A palletizing robot's cables arrive at a box on the back of its cast base. Design the box's body; flat lids for top and bottom and a back plate are separate and are joined to it tightly.

Datum: the middle of the four M6 threads in the base's mounting face, x across, z up.
- The mounting face runs from z -94 to +91. It is 608 wide at the bottom and narrows to 598 at the top. It has M6 threads at x ±250, z ±45.
- The back plate, 470 wide, fills the middle of the rear.
- Two connector panels, 276 x 160, sit side by side on the front, centred at x ±143. Each has six holes for M4 screws, at -120, 0 and 120 across and ±72 up from its centre.
- Parts on the panels' backs reach ±118 across and ±55 up, and must pass into the box.
- At least 140 clear depth inside for cables.
- The fixing screws must be reachable with a straight driver once the box is closed at the back.
- Dusty hall; 200 a year.

The body has to be a dust-tight shell with a flat front for two panels and a firm hold on the base. Laser-cut and folded DC01 suits 200 a year without tooling of its own.

One strip of 1.9 mm sheet is folded four times into a C, 600 wide, 165 deep and 174 high. That leaves about 160 clear inside, and with its lids it stays within the mounting face's height. The ends of the C are lips 65 wide, which leave the 470 gap for the back plate and carry the four 7 mm fixing holes.

The two front windows are 254 x 126. They pass the panels' parts with 8 to 9 mm to spare. They also lie straight in front of the fixing holes, so a driver reaches all four screws through them.

Round each window are six 5.4 mm holes for clinch nuts, since 1.9 mm of sheet is too thin for a good M4 thread. The inside bend radius is 2.5.

The model, in build123d:

```python
"""Connector box. The origin is the middle of the front's outer face; the base's mounting face, with the brief's datum, lies at y = 165."""

from build123d import *

def grid(x, y):
    return [(-x, -y), (x, -y), (x, y), (-x, y)]


BOX_W = 600
BOX_H = 174
BOX_D = 165
SHEET = 1.9
BEND = 2.5
BOX_LIP, BOX_SCREWS = 65, grid(250, 45)
PANEL_X = 143
PANEL_W = 276
PANEL_H = 160
PANEL_SCREWS = [(x, y) for x in (-120, 0, 120) for y in (-72, 72)]


def box_windows():
    with BuildSketch() as windows:
        with Locations((-PANEL_X, 0), (PANEL_X, 0)):
            RectangleRounded(PANEL_W - 22, PANEL_H - 34, 10)
            with Locations(*PANEL_SCREWS):
                Circle(2.7)
    return windows.sketch


with BuildPart() as box:
    with BuildSketch():
        with Locations((0, BOX_D / 2)):
            RectangleRounded(BOX_W, BOX_D, BEND + SHEET)
            RectangleRounded(BOX_W - 2 * SHEET, BOX_D - 2 * SHEET, BEND, mode=Mode.SUBTRACT)
        with Locations((0, BOX_D)):
            Rectangle(BOX_W - 2 * BOX_LIP, 20, mode=Mode.SUBTRACT)
    extrude(amount=BOX_H / 2, both=True)
    extrude(Plane.XZ * box_windows(), -SHEET, mode=Mode.SUBTRACT)
    with BuildSketch(Plane.XZ.offset(-BOX_D)):
        with Locations(*BOX_SCREWS):
            Circle(3.5)
    extrude(amount=SHEET, mode=Mode.SUBTRACT)

result = box.part
```
